Keep grease in a needle bearing and hose water out of it, on a joint that rocks up to 30 degrees each way and is never serviced. The seal sits on a 10 mm journal that rises with a 0.6 mm root radius from a flat shoulder 14.3 mm across; the bearing's mouth faces that shoulder 2.5 mm away, flat between 10.6 and 14 mm in diameter and then rounded by 1 mm to its 16.05 mm outside, beyond which the seal should not stand. The bearing is pressed straight on along the journal after the seal is in place, and 160,000 seals are needed a year.

Nitrile rubber stands up to grease and water, and it can be pressed in a shut mould. The mould parts at the widest rim, below the lips, so no flash lies on a sealing edge.

The bore is 9.7 mm, stretched 3% on the journal, so the seal stays with the journal and the rubbing happens at the lips. A chamfer clears the root radius.

Both lips seal end on, so the bearing has no skirt to enter or tuck under as it is pressed home. The inner bead, 11 to 12.4 mm across, lands on the flat of the mouth and keeps the grease in. The outer lip, up to 15.4 mm, meets the start of the rounded edge and keeps dirt out. The seal is 3 mm high and is squeezed to 2.5 mm, or 17%. A 1.9 mm web carries the lips, which are 0.7 mm wide at their tops and thicker at their roots.

The model, in CadQuery:

```python
"""Seal. It grips the trunnion. Its bead seals on the cup's lip and its dust lip on the cup's rounded edge, both end on, so the cup enters nothing."""

import cadquery as cq

ROOT_R = 0.6
SEAL_D, SEAL_BORE, SEAL_WEB = 15.4, 9.7, 1.9
BEAD_IN, BEAD_W, SEAL_H = 5.5, 0.7, 3  # bead and dust lip are squeezed to 2.5 between the cross's shoulder and the cup's mouth

bore, outer, bead, flank = SEAL_BORE / 2, SEAL_D / 2, BEAD_IN + BEAD_W, 0.2
seal = (
    cq.Workplane("XZ")
    .polyline([
        (bore, ROOT_R), (bore + ROOT_R, 0), (outer - BEAD_W, 0), (outer, SEAL_WEB), (outer, SEAL_H), (outer - BEAD_W, SEAL_H), (outer - BEAD_W - flank, SEAL_WEB),
        (bead + flank, SEAL_WEB), (bead, SEAL_H), (BEAD_IN, SEAL_H), (BEAD_IN - flank, SEAL_WEB), (bore, SEAL_WEB),
    ])
    .close()
    .revolve(360, (0, 0, 0), (0, 1, 0))
)

result = seal
```
